Two brush carriages in a voltage regulator run up and down between pairs of upright steel rods. Each carriage has four of these rollers, which guide it sideways and hold it against the push of its carbons.

- Datum: the roller's axis, where it leaves the carriage plate.
- Axle: a fixed steel shoulder 8 mm in diameter and 25 mm long, between the plate and a 13 mm screw head.
- Rod: 20 mm, chromed, its axis 20 mm from the roller's and 12.5 mm off the plate.
- At the end of travel a collar on the rod comes within 18 mm of the axis, measured along the rod.
- On the side away from the rod, a chain's pins pass 25 mm from the axis.
- Load: nine carbons push the carriage off the plane of the rods with 44.5 N, 28 mm above the middle of rollers 80 mm apart. An upper roller takes 19 N of that along its axis.
- Speed 76 mm/s. Dusty room, no lubrication.
- 2400 a year.

The load runs along the axis, so a plain cylinder would slide off the rod. I turn a groove whose flanks hold the rod: radius 10.2 mm for a rod of 10 mm radius, 20 mm in diameter at the waist and 30 mm at the rims.

Cast nylon runs dry on both the chromed rod and the steel axle, which suits a place where grease would collect dust. At 76 mm/s the roller turns at only 76/(π × 20) = 1.2 turns a second.

The carriage plate pushes on the roller's end. A boss 12 mm across and 1 mm high on each face takes that thrust close to the axis, where it brakes least. Over the bosses the roller is 24.6 mm long, which leaves 0.4 mm of play on the axle. The bore is 8.2 mm, which leaves a wall of 5.9 mm in the 6 mm between axle and rod. Nylon swells with moisture, in room air by less than 1%, and this wall has room for 1.7%.

The 30 mm rims stay 3 mm short of the collar at the end of travel.

The model, in build123d:

```python
"""Guide roller. A small boss on each face takes the carbons' thrust.
The origin is the roller's middle, 12.5 mm off the carriage plate, and z runs along its axis."""

from build123d import *

ROLLER_D = 30
ROLLER_WAIST = 20
ROLLER_L = 24.6
ROLLER_BOSS = (12, 1)
AXLE_D = 8
ROD_D = 20
ROLLER_GROOVE_R, ROLLER_BORE = ROD_D / 2 + 0.2, AXLE_D + 0.2
CUT = Mode.SUBTRACT

with BuildPart() as roller:
    with BuildSketch(Plane.XZ):
        Rectangle(ROLLER_D / 2, ROLLER_L - 2 * ROLLER_BOSS[1], align=(Align.MIN, Align.CENTER))
        Rectangle(ROLLER_BOSS[0] / 2, ROLLER_L, align=(Align.MIN, Align.CENTER))
        with Locations((ROLLER_WAIST / 2 + ROLLER_GROOVE_R, 0)):
            Circle(ROLLER_GROOVE_R, mode=CUT)
    revolve(axis=Axis.Z)
    Hole(ROLLER_BORE / 2)

result = roller.part
```
